Two air valves in a damper each need a screwed-in guide for a sliding 4.92 mm stainless rod, 800 guides a year, and one design should serve both. Measured from the lower face of the valve body, an M16 x 1 thread goes 11 mm up; on the supply side a poppet's 4 x 2 O-ring closes downward on the guide's end at 8 mm, air at up to 7 bar must pass down through the guide when it lifts, and a 17 x 1.5 O-ring lies in a recess 20.5 mm wide at the face. On the exhaust side a spring of 10.4 mm bore stands on that same end. Below, a spring 22 mm outside and 18 mm inside pushes up with as much as 88 N against a seat 6 mm under the face, and a moving sleeve rises to 13 mm under it; dry air, up to 100 °C, no grease.

A steel rod sliding dry points to PEEK. The guide is turned from bar, and its hexagon, 24 mm across flats, is milled.

The hexagon is 6 mm thick. Its upper face covers the seal's 20.5 mm recess and its lower face seats the 22 mm spring. A nose of 16 mm centres that spring and ends 12 mm under the body, 1 mm short of the rising sleeve.

The top end carries the seat, a 90 degree cone with a 10 mm mouth. That stays inside the 10.4 mm bore of the exhaust's spring, so the same end serves as its seat. Below the cone a 6.8 mm throat leaves 17 mm² round the rod, and a 3 mm cross hole lets the air out through two flats, above the large spring. The last 7 mm are reamed to 5 mm, 0.08 mm over the rod. A relief 2 mm wide lets the thread run out and the hexagon pull up flat.

The part in OpenSCAD (millimetres):

```openscad
// Valve guide.

$fn = 96;

EDGE = 0.5;
THROAT = 6.8;
SEAT_D = 10;
GUIDE_D = 16;
GUIDE_L = 8;
RELIEF_D = 14.4;
RELIEF_W = 2;
GUIDE_AF = 24;
GUIDE_HEX = 6;
NOSE_D = 16;
NOSE_L = 6;
GUIDE_BORE = 5;
THROAT_L = 13;
CROSS_D = 3;

eps = 0.01;

// 45 degree seat, its mouth at z = 0
module countersink(mouth, d) {
    depth = (mouth - d) / 2;
    translate([0, 0, -depth])
        cylinder(h = depth + eps, r1 = d / 2, r2 = mouth / 2 + eps);
}

// Nose, thread relief and thread
module turned_body() {
    rotate_extrude()
        polygon([
            [0, -GUIDE_HEX - NOSE_L],
            [NOSE_D / 2, -GUIDE_HEX - NOSE_L],
            [NOSE_D / 2, -GUIDE_HEX / 2],
            [RELIEF_D / 2, -GUIDE_HEX / 2],
            [RELIEF_D / 2, RELIEF_W],
            [GUIDE_D / 2, RELIEF_W],  // M16 x 1, tightened to 2 N m with thread lock
            [GUIDE_D / 2, GUIDE_L - EDGE],
            [GUIDE_D / 2 - EDGE, GUIDE_L],
            [0, GUIDE_L]
        ]);
}

module guide() {
    difference() {
        union() {
            translate([0, 0, -GUIDE_HEX])
                cylinder(h = GUIDE_HEX, r = GUIDE_AF / 2 / cos(30), $fn = 6);
            turned_body();
        }

        // Bore and throat
        translate([0, 0, -GUIDE_HEX - NOSE_L - eps])
            cylinder(h = GUIDE_HEX + NOSE_L + GUIDE_L + 2 * eps, d = GUIDE_BORE);
        translate([0, 0, GUIDE_L - THROAT_L])
            cylinder(h = THROAT_L + eps, d = THROAT);

        translate([0, 0, GUIDE_L])
            countersink(SEAT_D, THROAT);  // supply seat

        // Cross hole
        translate([0, 0, -GUIDE_HEX / 2])
            rotate([90, 0, 0])
                cylinder(h = GUIDE_AF + 2, d = CROSS_D, center = true);
    }
}

guide();
```
